- Closes a rear corner of a robot's base and keeps hands away from the wheel drive inside. Bumpers take the collisions.
- Datum: the square corner where the frame's side and rear outer faces would meet, at mid-height. The frame itself turns this corner on a 99 mm radius.
- Along the side, pilot holes for 4.2 mm tapping screws lie 127 and 174 mm from the datum; along the rear, 126 and 181 mm.
- At every one of these places there are holes 81 mm above and below mid-height. At 174 and 181 mm there are also holes at ±30 mm.
- Neighbouring panels begin 184.4 mm along the side and 192 mm along the rear.
- Deck top and lower edge of the base lie 105.5 mm above and below the datum.
- The frame is welded, so its holes may be some tenths off.
- Two a year, one for each side; visible.

A cover with no collision load can be thin: 1 mm 5052, which takes a curve without cracking. Flat, it is about 333 × 211 mm, laser cut with its holes and then rolled round the corner. Rolling gives the 99 mm inside radius in one smooth sweep, where a brake would leave a row of facets.

The skin ends just short of its neighbours, 184 mm along the side and 191 mm along the rear, and covers the full height from skirt to deck.

Twelve 5 mm holes take the 4.2 mm screws. The 0.8 mm of play absorbs the welded frame's errors. The holes lie symmetrically about mid-height, so one shape serves both sides when turned over.

The rim is broken 0.2 mm all round, since hands meet these edges whenever the robot is handled. The rolled sheet is too limp to tumble, so this is done at the brush and polishing wheel.

The model, in FreeCAD:

```python
"""Rear skin, as it stands on the left side: x is forward, y to the left, z up.

The origin is the middle of the robot's base, at the skin's mid-height; the brief's datum corner lies at (-349, 476, 0).
"""

import math

import FreeCAD as App
import Part
from FreeCAD import Vector

SHEET_BREAK = 0.2
PANEL_HOLE = 5
RIVET_NUT_HEAD = 0.5
BASE_LENGTH, BASE_WIDTH, DECK_Z, SKIRT_Z = 700, 954, 320, 109  # front to rear, across, top and bottom of the skins
REAR_R = 100
SKIN_T = 1
DECK_T = 1.5
RAIL_W = 20
RAIL_H = 35
TOWER_Y = 285
FRAME_X, FRAME_Y = BASE_LENGTH / 2 - SKIN_T, BASE_WIDTH / 2 - SKIN_T
INNER_Y = TOWER_Y + RAIL_W / 2
FRAME_TOP = DECK_Z - DECK_T - RIVET_NUT_HEAD
UPPER_Z = FRAME_TOP - RAIL_H / 2
MID_Z = (SKIRT_Z + DECK_Z) / 2
WINDOW_X = (-165, 158)
POST_X = (WINDOW_X[0] - RAIL_W / 2, WINDOW_X[1] + RAIL_W / 2)
ROW_IN = 5  # the screw rows lie this far from the rails' middle, toward the skin's mid-height
ROWS = (ROW_IN - (UPPER_Z - MID_Z), UPPER_Z - MID_Z - ROW_IN)
POST_ROWS = (-30, 30)
REAR_SKIN_X = (-222, POST_X[0])
REAR_SKIN_Y = (INNER_Y, 350)


def folded(points, t, radius):
    """The section of a bent sheet: its outside end, corner and end, and the inside radius."""
    (x0, y0), (x1, y1), (x2, y2) = points
    z = -(DECK_Z - SKIRT_Z) / 2
    cx, cy = x1 + radius + t, y1 - radius - t  # middle of the bend

    def side(inset):
        r = radius + t - inset
        k = r * math.sqrt(0.5)
        return [
            Vector(x0, y0 - inset, z),
            Vector(cx, cy + r, z),
            Vector(cx - k, cy + k, z),
            Vector(cx - r, cy, z),
            Vector(x2 + inset, y2, z),
        ]

    a, b = side(0), side(t)
    edges = [
        Part.LineSegment(a[0], a[1]),
        Part.Arc(a[1], a[2], a[3]),
        Part.LineSegment(a[3], a[4]),
        Part.LineSegment(a[4], b[4]),
        Part.LineSegment(b[4], b[3]),
        Part.Arc(b[3], b[2], b[1]),
        Part.LineSegment(b[1], b[0]),
        Part.LineSegment(b[0], a[0]),
    ]
    return Part.Face(Part.Wire([e.toShape() for e in edges]))


REAR_SKIN = [(WINDOW_X[0], FRAME_Y + SKIN_T), (-FRAME_X - SKIN_T, FRAME_Y + SKIN_T), (-FRAME_X - SKIN_T, TOWER_Y)]


def skin_screws(places):
    """Rows along both rails, and two screws in the post, as (place, height from the middle)."""
    return [(u, z) for u in places for z in ROWS + POST_ROWS * (u in (*POST_X, INNER_Y))]


piece = folded(REAR_SKIN, SKIN_T, REAR_R - SKIN_T).extrude(Vector(0, 0, DECK_Z - SKIRT_Z))

# the sheet's four narrow faces
rim = sorted(piece.Faces, key=lambda f: f.Area)[:4]
piece = piece.makeChamfer(SHEET_BREAK, [e for f in rim for e in f.Edges if e.Length > 2 * SKIN_T])

holes = [
    Part.makeCylinder(PANEL_HOLE / 2, BASE_WIDTH, Vector(x, 0, z), Vector(0, 1, 0))
    for x, z in skin_screws(REAR_SKIN_X)
]
holes += [
    Part.makeCylinder(PANEL_HOLE / 2, BASE_WIDTH, Vector(0, y, z), Vector(-1, 0, 0))
    for y, z in skin_screws(REAR_SKIN_Y)
]

result = piece.cut(holes)
Part.show(result)
```
